The rear shell of a floodlight's right lamp. Datum: rear face z = 0, inner end x = 0, centreline y = 0.

- Lens: meets the shell at z = 6. Outline 83.5 mm wide at x = 0 and 66.5 mm at x = 119, with a 4.5 mm point. A tongue 1.2 mm wide, centred 2.2 mm inside the edge, reaches z = 4.9 and squeezes a gasket 2.4 mm high.
- Lens screws: 2.2 mm, at (13, ±33.2) and (110.5, ±24.5). Lens bosses end at z = 4.5 on gasket eyes 1.3 mm thick.
- Two LED bars, 90 × 16 × 1 mm: front faces centred at (53, ±10.6, 15.8), falling 7.4° outward.
- Reflector: its 1.5 mm flange lies at z = 4.5 to 6, 4.7 mm inside the lens's outline, 5.2 mm at the inner end. Its hump, 1.3 mm thick, covers the bars. Outside, the hump is 60.5 mm wide at x = 5.2 and 54 mm at x = 106.2, at z = 6; its front, 97 mm long and 54 to 47 mm wide, starts at (6.3, 0, 25) and falls 7.4° outward.
- Swing joint: axis along y at x = 22.7, z = -18. A 10.8 mm stud with two 100° keys, 14.8 mm across, enters from y = 7.5. Its washer (18 mm) seats 10 mm along; friction ring 15 × 2.5 mm. Travel 50°: at one stop the keys are centred on the x direction, and from there the +x key turns toward the floor. An elastic cap, its skirt 19.8 mm across and 2.8 mm long, closes the joint's other end.
- Two leads, 1.1 mm thick, enter at the joint through an oval silicone seal, 3.6 × 2.2 × 4 mm.
- 50 N push at the outer end; IP44, sun.
- 100,000 a year.

I make the shell in ASA, for sunlight, as one injection moulding with a slide at each end of the joint.

The floor is 2 mm thick. The rim is 4.4 mm wide and holds a gasket channel 2.2 mm wide and 2.9 mm deep, which leaves the gasket 1.8 mm under the tongue. Round each lens screw a seat at z = 3.5 gives the gasket's eye 1 mm of height, a squeeze of 23%.

Ribs 1.5 mm thick stiffen the floor and rise to the sloping plane of the LED bars. Pockets 0.8 mm deep, with end stops, locate the bars. The ribs that run lengthwise are lower, so leads can cross them.

Behind the floor stands a hollow lug, 23 mm across and 17.7 mm long. Its socket has two 150° arcs, which stop the 100° keys after 50°. A groove squeezes the friction ring to 1.95 mm. The leads enter the shell through a tapered slot, in which a wire seal wedges.

CAD program (CadQuery, mm):

```python
"""Right head back."""

from math import copysign, cos, radians, sin, tan
import cadquery as cq

WALL, DRAFT, RIB = 2.0, 1.0, 1.1
HEAD_SWINGS = (0, 50)
HEAD_SIZE = (15, 10)
GAP = 0.3
PLAY = 0.15
STUD_R = 5.4
KEY_R = 7.4
WEB_ANGLE = 30
GROOVE_W = 3
GROOVE_H = 1.65
WIRE_SLOT = (3.5, 2.1)
SEAT = 3.0
ELBOW_DROP = 12.5
LUG_R = 11.5
LUG_BORE = 9.7
HEAD_DROP, LUG_X, LUG_REACH, LUG_L, WINDOW_Y, WINDOW_Z = 20, 22.7, 18, 17.7, -6, -3.5
HEAD_PLAN = (83.5, 66.5, 119, 4.5)  # inner width, outer width, length, point
BACK_H = 6
BACK_RIM = 4.4
CHANNEL = (1.1, 3.3)
CHANNEL_Z = 3.1
LENS_SCREWS = [(x, side * y) for x, y in ((13, 33.2), (110.5, 24.5)) for side in (1, -1)]
LENS_SEAT = 2
FLANGE_T = 1.5
EYE_R = (1.3, 2.4)
EYE_SEAT = 3.5
EYE_WEB = 1.5
HUMP_FOOT, HUMP_PLAN, HUMP_FRONT, HUMP_SLOPE, HUMP_WALL, BAR_DEPTH = (60.5, 54, 101, 0), (54, 47, 97, 0), (6.3, 0, 25), 7.4, 1.3, 3.1
HUMP_X = 5.2  # inner end of the reflector's hump, at its foot
BAR_X = 47.5
BAR_Y = 10.6
BAR_L = 90
BAR_W = 16
BAR_T = 1
BAR_PLAY = 0.1
BAR_POCKET = 0.8
CROSS_RIBS, LONG_RIBS, WIRE_ROOM = (12.7, 32.7, 53, 73, 93), (-21, -9.5, 9.5, 21), 2.5


def rise(run, angle=DRAFT):
    return run * tan(radians(angle))


def middle(travel):
    return sum(travel) / 2


# The lug's pivot: on the face that bears the stud, z along the stud, x toward the wires.
LUG_PIVOT = (
    cq.Location((LUG_X, HEAD_DROP - ELBOW_DROP, -LUG_REACH))
    * cq.Location((0, 0, 0), (0, 1, 0), -middle(HEAD_SWINGS))
    * cq.Location(cq.Plane.XZ())
)
HUMP_FACE = cq.Location(HUMP_FRONT) * cq.Location((0, 0, 0), (0, 1, 0), HUMP_SLOPE)
LUG_TOP = HEAD_DROP - ELBOW_DROP - GAP


def turned(*outline):
    """A solid about z through points (radius, z)."""
    return cq.Workplane("XZ").polyline(outline).close().revolve(360, (0, 0, 0), (0, 1, 0))


def post(radius, start, end, draft=DRAFT):
    """A round post along z that narrows from start to end."""
    return turned((0, start), (radius, start), (radius - rise(abs(end - start), draft), end), (0, end))


def key(radius, angle, height):
    x, y = radius * cos(radians(angle / 2)), radius * sin(radians(angle / 2))
    return (
        cq.Workplane()
        .moveTo(0, 0)
        .lineTo(x, -y)
        .threePointArc((radius, 0), (x, y))
        .close()
        .extrude(height, taper=0.6)
    )


def keyed(height, angle, play=0.0):
    one = key(KEY_R + play, angle, height)
    return post(STUD_R + play, 0, height, 0.6).union(one).union(one.rotate((0, 0, 0), (0, 0, 1), 180))


def socket_holes(size):
    """Bore for the stud, the arcs in which its keys travel from web to web, and the O-ring's groove."""
    ring, hub = size
    inner, outer, floor = ring / 2, ring / 2 + GROOVE_W, GAP + GROOVE_H
    groove = turned((inner, 0), (outer, 0), (outer, floor), (inner, floor))
    return keyed(hub, 180 - WEB_ANGLE, PLAY).union(groove)


def socket_room(size, bore, length):
    """The inside of a knuckle over its hub, with a seat for a cap in the mouth."""
    hub, mouth, wall = size[1], GAP + length, bore - 0.3
    return turned(
        (0, hub),
        (wall - rise(mouth - SEAT - hub), hub),
        (wall, mouth - SEAT),
        (bore, mouth - SEAT),
        (bore + rise(SEAT), mouth),
        (0, mouth),
    )


def lug(radius, reach, low, high):
    """A lug under z = 0, round about an axis along y at z = -reach."""
    root, tip = radius + rise(reach) + 0.002, (radius * cos(radians(DRAFT)), -reach - radius * sin(radians(DRAFT)))
    return (
        cq.Workplane("XZ", origin=(0, high, 0))
        .moveTo(*tip)
        .lineTo(root, 0)
        .lineTo(-root, 0)
        .lineTo(-tip[0], tip[1])
        .threePointArc((0, -reach - radius), tip)
        .close()
        .extrude(high - low)
    )


def head_plan(plan=HEAD_PLAN, inset=0.0, radius=3.5):
    """The outline of a head, from its wide inner end at x = 0 to its blunt point."""
    inner, outer, length, point = plan
    points = [(0, inner / 2), (0, -inner / 2), (length, -outer / 2), *[(length + point, 0)] * bool(point), (length, outer / 2)]
    outline = cq.Wire.makePolygon([cq.Vector(x, y, 0) for x, y in points], close=True)
    if inset:
        outline = outline.offset2D(-inset, "intersection")[0]
    return cq.Sketch().face(outline).vertices().fillet(max(radius - inset, 0.6))


def head_plate(start, end, inset=0.0, taper=0):
    return cq.Workplane(origin=(0, 0, start)).placeSketch(head_plan(inset=inset)).extrude(end - start, taper=taper)


def head_ring(insets, start, end):
    return head_plate(start, end, insets[0]).cut(head_plate(start, end, insets[1]))


def rounded(width, height, radius):
    return cq.Sketch().rect(width, height).vertices().fillet(radius)


def lug_pocket():
    """Hollow of a head's lug, with a boss for the wire seal."""
    spread = rise(LUG_R / 2)
    boss = (
        cq.Workplane(origin=(LUG_X, WINDOW_Y - 1, WINDOW_Z - LUG_R / 2))
        .placeSketch(rounded(WIRE_SLOT[0] + 2.4 + 2 * spread, WIRE_SLOT[1] + 4.4 + 2 * spread, 1 + spread))
        .extrude(LUG_R / 2, taper=DRAFT)
    )
    # A slot for two leads; a wire seal wedges in its taper.
    wire_slot = (
        cq.Workplane(origin=(LUG_X, WINDOW_Y, WINDOW_Z))
        .slot2D(*WIRE_SLOT)
        .extrude(-(LUG_REACH + WINDOW_Z - LUG_BORE + 1), taper=DRAFT)
    )
    return (
        cq.Workplane(origin=(LUG_X, LUG_TOP - LUG_L / 2, WALL))
        .placeSketch(rounded(2 * LUG_R - 4, LUG_L - 4, 1))
        .extrude(-LUG_REACH, taper=DRAFT)
        .cut(post(LUG_R, 0, LUG_L, 0).val().moved(LUG_PIVOT))
        .cut(boss)
        .union(wire_slot)
    )


def rib_set(spots, sides, top):
    """Ribs on the back's floor, cut off at a height over the bars' undersides."""
    below = (
        cq.Workplane(cq.Plane(HUMP_FACE * cq.Location((0, 0, top - BAR_DEPTH - BAR_T))))
        .rect(400, 400)
        .extrude(-100)
    )
    return (
        cq.Workplane(origin=(0, 0, WALL))
        .pushPoints(spots)
        .rect(*sides)
        .extrude(HUMP_FRONT[2], taper=0.6)
        .intersect(below)
    )


def back_ribs():
    """Ribs that stiffen a head's back and lug. The bars lie in pockets of the cross ribs, between end stops; wires pass over the long ribs."""
    thick, stop = RIB + 0.4, 10
    stops = [(x, y) for x in (CROSS_RIBS[0] - stop / 2, CROSS_RIBS[-1] + stop / 2) for y in LONG_RIBS[1:3]]
    ribs = (
        rib_set([(60, y) for y in LONG_RIBS], (120, thick), -WIRE_ROOM)
        .union(rib_set([(x, 0) for x in CROSS_RIBS], (thick, 80), BAR_POCKET))
        .union(rib_set(stops, (stop, thick), BAR_POCKET))
    )
    length, width, spread = BAR_L + 2 * BAR_PLAY, BAR_W + 2 * BAR_PLAY, rise(BAR_T, HUMP_SLOPE + DRAFT)
    for y in (BAR_Y, -BAR_Y):
        bar = (
            cq.Workplane(cq.Plane(HUMP_FACE * cq.Location((BAR_X, y, -BAR_DEPTH - BAR_T))))
            .rect(length, width)
            .workplane(offset=BAR_T)
            .rect(length + 2 * spread, width + 2 * spread)
            .loft(ruled=True)
        )
        ribs = ribs.cut(bar)
    room = head_plate(WALL, BACK_H - FLANGE_T, BACK_RIM - 0.5).union(hump_inside(0.25))
    return ribs.intersect(room)


def eyes(radius, web):
    """An eye round each lens screw, on a web from the gasket's loop."""
    seat = cq.Workplane(origin=(0, 0, EYE_SEAT))
    webs = seat.pushPoints([(x, y + copysign(5, y)) for x, y in LENS_SCREWS]).rect(web, 10).extrude(BACK_H)
    return (
        cq.Workplane(origin=(0, 0, EYE_SEAT))
        .pushPoints(LENS_SCREWS)
        .circle(radius)
        .extrude(BACK_H)
        .union(webs)
        .intersect(head_plate(EYE_SEAT, EYE_SEAT + BACK_H, middle(CHANNEL)))
    )


def hump_inside(play=0.0):
    foot = head_plan(HUMP_FOOT, HUMP_WALL + play, 2.5).moved(cq.Location((HUMP_X, 0, BACK_H - FLANGE_T)))
    top = head_plan(HUMP_PLAN, HUMP_WALL + play, 2.5).moved(HUMP_FACE * cq.Location((0, 0, -HUMP_WALL)))
    return cq.Workplane().placeSketch(foot, top).loft(ruled=True)


flange = BACK_H - FLANGE_T
back = (
    head_plate(BACK_H, 0, taper=DRAFT)
    .faces("<Z")
    .edges()
    .fillet(1)
    .cut(head_plate(BACK_H, WALL, BACK_RIM, DRAFT))
    .cut(head_ring(CHANNEL, CHANNEL_Z, BACK_H))
    .union(back_ribs())
    .union(lug(LUG_R, LUG_REACH, LUG_TOP - LUG_L, LUG_TOP).translate((LUG_X, 0, 0)))
    .cut(lug_pocket())
    .cut(socket_room(HEAD_SIZE, LUG_BORE, LUG_L).val().moved(LUG_PIVOT))
    .cut(socket_holes(HEAD_SIZE).val().moved(LUG_PIVOT))
)
for x, y in LENS_SCREWS:
    back = (
        back.union(post(3.9, WALL, flange).translate((x, y, 0)))
        .cut(post(2.3, 0, LENS_SEAT).translate((x, y, 0)))
        .cut(post(1.25, 0, flange, 0).translate((x, y, 0)))
    )
back = back.cut(eyes(EYE_R[1] + 0.4, EYE_WEB + 0.6))

result = back
```
